Inside a drive wheel, this standing part divides two gear stages and carries one of the two wheel bearings. It is screwed to three hub posts.

Measure from the wheel's middle plane. The posts end at 13 mm. The wheel bearing has a 150 mm bore and lies from 14 to 34 mm; a side knock loads it with up to 33 kN. The turning carrier's bearing, 58 mm outside and 7 mm wide, starts at 13.1 mm. The carrier itself is 80 mm across from 22.5 mm on, and its thrust washers sweep to radius 42 mm at 28 mm. Three 14 mm planet pins at radius 51 mm reach to 25 mm and push with 3.2 kN each. The first stage's ring gear, 133.85 mm outside, sits at 28 mm. Fluid grease must reach both stages. 400 a year.

Both bearings must run true to each other, so the case is one turning from C45 bar, and both their seats are ground in one holding. The outside is 149.97 mm, on which the wheel bearing's standing inner ring slides. The inner seat, 57.99 mm, holds the carrier's bearing between a lip and the hub's posts, so it needs no circlip.

The floor steps down to stay 1 mm clear of the carrier and of its washers. That leaves 15 mm of steel outside the steps, enough for the holes that take the pins' free ends and for the threads: six M8 to the posts, and nine M5 for what is screwed on from the motor's side.

Two 8 mm dowels locate the case on the posts and two of 4 mm locate the ring gear. Their holes are blind, so no dowel can walk into the gears. Six holes of 8 mm at radius 47 mm let grease through, the lowest reaching 48 mm below the axle.

CAD program (FreeCAD, mm):

```python
"""Gear case."""

import FreeCAD as App
import Part
from FreeCAD import Vector
from math import cos, radians, sin, tan

PLAY = 0.03  # off the shaft of a pilot or journal
BEARING_FIT = 0.01
LEAD = 0.5  # lead-in chamfer
EDGE = 1  # chamfer on large edges
PRESSED = {4: 3.99, 5: 4.99, 8: 7.98, 10: 9.98}  # undersize reamers for the pressed end of an m6 dowel
SLIDING = {4: 4.03, 8: 8.03}  # oversize reamers for its sliding end, where a second dowel or a close pilot must go in with it
DRILL_POINT, REAM_STOCK, REAM_ROOM = 118, 0.2, 1
DOWEL_D = 8
DOWEL_DEPTH = 10
WHEEL_BEARING = (150, 190, 20)
JOURNAL_R = (WHEEL_BEARING[0] - PLAY) / 2
MODULE_2 = 2
SUN_2 = 15
PLANET_2 = 36
ORBIT_2 = MODULE_2 * (SUN_2 + PLANET_2) / 2
PLANET_ANGLES = [90, 210, 330]
POST_ANGLES = [30, 150, 270]
CARRIER_BEARING = (45, 58, 7)
CARRIER_SEAT_R = (CARRIER_BEARING[1] - BEARING_FIT) / 2
STAR_HALF = 13
POST_M = 8
POST_SCREW_R = 61.5
POST_SCREW_SPREAD = 11
POST_DOWEL_R = 47
PIN_STUB_D = 14
CASE_FLOOR_Z, CASE_ROOM_R, CASE_RELIEF_R, CASE_LIP_R, CASE_RIM_Z, CASE_CLEAR = 28, 41, 45, 27, 33.5, 1
RING_1_R = 67
CASE_M = 5
CASE_SCREW_R = 62.5
CASE_SCREW_SPREAD = 30
CASE_DOWEL_D = 4
CASE_DOWEL_SEAT = 5
POST_SCREW_ANGLES = [a + k * POST_SCREW_SPREAD for a in POST_ANGLES for k in (-1, 1)]
CASE_SCREW_ANGLES = [a + k * CASE_SCREW_SPREAD for a in PLANET_ANGLES for k in (-1, 0, 1)]
CARRIER_Z0 = 22.5
SHOULDER_GAP = 0.1
CARRIER_BEARING_Z = STAR_HALF + SHOULDER_GAP
PASSAGE_D, PASSAGE_R, PASSAGE_SPREAD = 8, 47, 20
PASSAGE_ANGLES = [a + k * PASSAGE_SPREAD for a in POST_ANGLES for k in (-1, 1)]


def polar(radius, angle):
    return radius * cos(radians(angle)), radius * sin(radians(angle))


def around(radius, angles, z=0, down=True):
    """Places on a circle, facing up; or facing down, for what enters from below."""
    turn = App.Rotation(Vector(1, 0, 0), 0 if down else 180)
    return [App.Placement(Vector(*polar(radius, a), z), turn) for a in angles]


def section(*corners):
    """Half section of a round piece. A corner is (r, z) or (r, z, chamfer)."""
    ends = [Vector(c[0], 0, c[1]) for c in corners]
    points = []
    for i, c in enumerate(corners):
        p = ends[i]
        if len(c) > 2:
            for q in (ends[i - 1], ends[(i + 1) % len(ends)]):
                points.append(p + (q - p).normalize() * c[2])
        else:
            points.append(p)
    return Part.Face(Part.makePolygon(points + points[:1]))


def turned(profile):
    return profile.revolve(Vector(0, 0, 0), Vector(0, 0, 1), 360)


def cut(shape, tool, places):
    return shape.cut([tool.transformed(p.toMatrix()) for p in places])


def point_length(d):
    return d / 2 / tan(radians(DRILL_POINT / 2))


def reamed(d, depth):
    r, deep = (round(d) - REAM_STOCK) / 2, depth + REAM_ROOM
    return turned(section((0, 0), (d / 2, 0), (d / 2, -depth), (r, -depth), (r, -deep), (0, -deep - point_length(2 * r))))


def bored(d, depth):
    return Part.makeCylinder(d / 2, depth, Vector(0, 0, -depth))


def gear_case_section():
    """The carrier's bearing lies between a lip and the hub's posts; the floor is relieved under the orbiting thrust washers."""
    seat, lip, room, relief = CARRIER_SEAT_R, CARRIER_BEARING_Z + CARRIER_BEARING[2], CARRIER_Z0 - CASE_CLEAR, CASE_FLOOR_Z - CASE_CLEAR
    return section((seat, STAR_HALF, LEAD), (JOURNAL_R, STAR_HALF, EDGE), (JOURNAL_R, CASE_RIM_Z, LEAD), (RING_1_R, CASE_RIM_Z, LEAD), (RING_1_R, CASE_FLOOR_Z),
                   (CASE_RELIEF_R, CASE_FLOOR_Z), (CASE_RELIEF_R, relief), (CASE_ROOM_R, relief, LEAD), (CASE_ROOM_R, room), (CASE_LIP_R, room), (CASE_LIP_R, lip), (seat, lip))


thick = CASE_FLOOR_Z - STAR_HALF
part = turned(gear_case_section())
part = cut(part, bored(PIN_STUB_D, thick), around(ORBIT_2, PLANET_ANGLES, CASE_FLOOR_Z))
part = cut(part, bored(POST_M, thick), around(POST_SCREW_R, POST_SCREW_ANGLES, CASE_FLOOR_Z))
part = cut(part, bored(CASE_M, thick), around(CASE_SCREW_R, CASE_SCREW_ANGLES, CASE_FLOOR_Z))
part = cut(part, bored(PASSAGE_D, thick), around(PASSAGE_R, PASSAGE_ANGLES, CASE_FLOOR_Z))
# Blind, so that no dowel walks into the gears
part = cut(part, reamed(SLIDING[DOWEL_D], DOWEL_DEPTH), around(POST_DOWEL_R, POST_ANGLES[:2], STAR_HALF, down=False))
part = cut(part, reamed(PRESSED[CASE_DOWEL_D], CASE_DOWEL_SEAT), around(CASE_SCREW_R, POST_ANGLES[:2], CASE_FLOOR_Z))

result = part
Part.show(result)
```
